Twenty covers a year are needed for the saw motor of a flying hedge trimmer, to keep leaves and fingers off its spinning case. The motor, 28 mm across and 46 long, stands on a flat seat; take its axis at the seat's face as datum, x aft, z up, seen from the motor's free end. Two M3 screws at x = ±15, z = 11 pass through the seat into the head behind and can also hold the cover. A third screw's head, 5.5 mm across and 3 high, stands at x = -15, z = -11. Three 3 mm leads leave the motor aft, side by side between z = -6.2 and 3.2, and within 7 mm of the seat. At the end of a cut an 18 mm shoot lies 35 mm ahead of the axis and 12 mm below it, and may slant. The motor needs cooling air.

The shoot decides the outline. A plain box reaching as far forward as the nose, 30 mm, would touch it, so the lower front follows a 17 mm radius round the motor and only the upper part runs forward. Printing in nylon powder gives this shape with a 1.8 mm wall and no tool.

The hood is 52 mm long, leaving 4.2 mm behind the motor, and clears its spinning case by 1.2 mm. Its foot is a 3 mm floor with a 29.6 mm hole for the motor. The two long screws clamp this floor, and 6.2 mm holes in the end face let them and the key pass. A round notch in the foot's edge clears the third screw's head.

An opening at the rear, 7 mm high from the seat, lets the leads out. Air enters by four slots in the underside, where falling chips do not collect, and leaves by two slots in the end.

Fingertips set the size of these openings. The spinning case lies 3 mm behind the outer face of the inlets and 6 mm behind that of the outlets. ISO 13857 asks for 10 mm behind a slot of 5 or 6 mm, but only 2 mm behind one of 4 mm, so all six slots are 4 mm wide. At the rear the case is 6 mm away. An opening 10 mm high would leave up to 7 mm free beside the 3 mm leads, which needs 20 mm; at 7 mm high it leaves 4 mm.

The round holes must pass the screws' heads, and at 6.2 mm they need 5 mm. In a hood 50 mm long they would come within 4.3 mm of a case with a sharp edge. The further 2 mm of length make that 6.2 mm, so the holes can stay open.

The model, in FreeCAD:

```python
"""Motor hood. Its origin is the brief's datum; x runs aft, y up (the brief's z), and z from the seat to the motor's free end."""

import math

import FreeCAD as App
import Part
from FreeCAD import Vector

M3_CLEAR = 3.4
HEAD_SCREWS = [(15, 11), (-15, 11), (-15, -11)]
SAW_MOTOR = (28, 46)
HOOD_X, HOOD_Z, HOOD_L, HOOD_EARS, HOOD_WALL, HOOD_CHIN = (-30, 20), 17, 52, 3, 1.8, (5, -6)


def level(points, z):
    return [Vector(x, y, z) for x, y in points]


def drill(d, depth, *places):
    """Cylinders that run down from their places."""
    return [Part.makeCylinder(d / 2, depth, place - Vector(0, 0, depth)) for place in places]


def block(x, y, z):
    return Part.makeBox(x[1] - x[0], y[1] - y[0], z[1] - z[0], Vector(x[0], y[0], z[0]))


def slot(length, width, depth):
    """A slot along x, centred on the origin, that runs down from it."""
    r = width / 2
    x = length / 2 - r
    outline = Part.Wire([
        Part.LineSegment(Vector(-x, -r, 0), Vector(x, -r, 0)).toShape(),
        Part.Arc(Vector(x, -r, 0), Vector(x + r, 0, 0), Vector(x, r, 0)).toShape(),
        Part.LineSegment(Vector(x, r, 0), Vector(-x, r, 0)).toShape(),
        Part.Arc(Vector(-x, r, 0), Vector(-x - r, 0, 0), Vector(-x, -r, 0)).toShape(),
    ])
    return Part.Face(outline).extrude(Vector(0, 0, -depth))


def hood_outline(inset):
    """Its lower front is round, and leaves room for a slanting shoot."""
    (front, rear), half, (high, low) = HOOD_X, HOOD_Z - inset, HOOD_CHIN
    radius = 3 - inset

    # the chin's slant ends where it meets the round front
    chin, throat = Vector(front + inset, high + inset, 0), Vector(0, low + inset, 0)
    slant = (chin - throat).normalize()
    s = throat.dot(slant)
    meet = throat + slant * (math.sqrt(s**2 - throat.Length**2 + half**2) - s)

    corners = [
        Vector(0, -half, 0),
        Vector(rear - inset, -half, 0),
        Vector(rear - inset, half, 0),
        Vector(front + inset, half, 0),
        chin,
        meet,
    ]
    edges, last = [], corners[0]
    for before, corner, after in zip(corners, corners[1:], corners[2:]):
        a, b = (before - corner).normalize(), (after - corner).normalize()
        angle = a.getAngle(b) / 2
        start = corner + a * (radius / math.tan(angle))
        end = corner + b * (radius / math.tan(angle))
        middle = corner + (a + b).normalize() * (radius / math.sin(angle) - radius)
        edges += [Part.LineSegment(last, start).toShape(), Part.Arc(start, middle, end).toShape()]
        last = end
    edges.append(Part.LineSegment(last, meet).toShape())
    diagonal = half * math.sqrt(0.5)
    edges.append(Part.Arc(meet, Vector(-diagonal, -diagonal, 0), corners[0]).toShape())
    return Part.Face(Part.Wire(edges))


rear, wall = HOOD_X[1], HOOD_WALL
hood = hood_outline(0).extrude(Vector(0, 0, HOOD_L))
hood = hood.makeFillet(1.5, [e for e in hood.Edges if e.CenterOfMass.z > HOOD_L - 0.01])
inside = hood_outline(wall).extrude(Vector(0, 0, HOOD_L - wall - HOOD_EARS))
hood = hood.cut(inside.translated(Vector(0, 0, HOOD_EARS)))

cuts = drill(SAW_MOTOR[0] + 1.6, HOOD_EARS, Vector(0, 0, HOOD_EARS))
cuts += drill(M3_CLEAR, HOOD_EARS, *level(HEAD_SCREWS[:2], HOOD_EARS))
cuts += drill(6.2, wall, *level(HEAD_SCREWS[:2], HOOD_L))
cuts += drill(9, 4, *level(HEAD_SCREWS[2:], 4))  # room for the seat's screw
cuts.append(block((0, rear), (-7, 4), (0, 7)))  # way for the motor's leads, which leave 4 mm of its height free

# air outlets, too narrow for a fingertip, like the inlets
for y in (-3, -9):
    cuts.append(slot(19, 4, wall).translated(Vector(0, y, HOOD_L)))

# air inlets on the underside
for i in range(4):
    place = App.Placement(Vector(8, -HOOD_Z, HOOD_L / 2 + (i - 1.5) * 9), App.Rotation(Vector(1, 0, 0), 90))
    cuts.append(slot(15, 4, wall).transformed(place.toMatrix()))

for tool in cuts:
    hood = hood.cut(tool)

result = hood.removeSplitter()
Part.show(result)
```
